Our spray pump draws through 20 mm solvent-weld PVC fittings. Two short links are needed in each boat, and I'd like one part to do both jobs; 300 a year.

Link one joins a tee and an elbow whose centres are 60 mm apart. Each socket is 20.1 mm in bore and 16 mm deep, with its floor 11 mm from the fitting's centre. Both ends are cemented.

Link two is cemented into the tee at one end and pushed by hand into the pump at the other. The pump's port is also 20.1 mm in bore and 16 mm deep, its floor 49 mm from the tee's centre. An O-ring of 20 mm bore and 1.5 mm cord sits there in a groove 22.4 mm across.

Flow is 10 litres a minute of pond water, under suction. An air leak stops the pump from priming.

Both links come to the same length: 60 - 2 × 11 = 38 mm, and 49 - 11 = 38 mm. So one piece serves, sawn from 20 x 1.5 mm PVC pressure pipe, which the sockets and the cement are made for. Its 17 mm bore passes 10 litres a minute at about 0.7 m/s.

Such pipe may measure up to 20.2 mm across. A cemented socket puts up with that, but the pump's 20.1 mm port doesn't. So each end is first turned to the drawn 20 mm, +0/-0.1, over 17 mm of its length; a pipe that is already that size needs no cut.

The O-ring needs care. Its groove presses it in to about 19.4 mm bore, so a square-cut 20 mm end would shave it, and the pump would draw air. Each end is therefore turned to a 15° taper, 2 mm long, which takes 0.54 mm off each side. The tip is then 18.9 mm across and enters the ring freely. The tip is rounded to 0.2 mm and the taper's shoulder to 2 mm, so nothing sharp touches rubber.

Only one end of one link meets an O-ring, but both ends are tapered, so that it can't be cemented in the wrong way round.

The part in CadQuery (millimetres):

```python
"""Pipe nipple. Alike at both ends, so that it can't be cemented in the wrong way round."""

from math import radians, tan
import cadquery as cq

PIPE_D = 20
PIPE_WALL = 1.5
FITTING_REACH = 27
FITTING_SOCKET = 16
TAPER_L, TAPER_ANGLE, TAPER_TIP_R, TAPER_BLEND_R = 2, 15, 0.2, 2  # the lead-in of ISO 3601-2, on each pipe end that passes an O-ring
TEE_Z = 232
ELBOW_Z = 292
FITTING_STOP = FITTING_REACH - FITTING_SOCKET
NIPPLE_L = ELBOW_Z - TEE_Z - 2 * FITTING_STOP


def slope(angle):
    return tan(radians(angle))


TAPER_DROP = TAPER_L * slope(TAPER_ANGLE)
d = PIPE_D
wall = PIPE_WALL
length = NIPPLE_L

pipe = (
    cq.Workplane("XZ")
    .polyline([
        (0, 0),
        (d / 2 - TAPER_DROP, 0),
        (d / 2, TAPER_L),
        (d / 2, length - TAPER_L),
        (d / 2 - TAPER_DROP, length),
        (0, length),
    ])
    .close()
    .revolve(360, (0, 0), (0, 1))
)
pipe = pipe.edges(cq.selectors.RadiusNthSelector(-1)).fillet(TAPER_BLEND_R)
pipe = pipe.faces("<Z or >Z").edges().fillet(TAPER_TIP_R)
pipe = pipe.cut(cq.Workplane("XY").circle(d / 2 - wall).extrude(length))

result = pipe
```
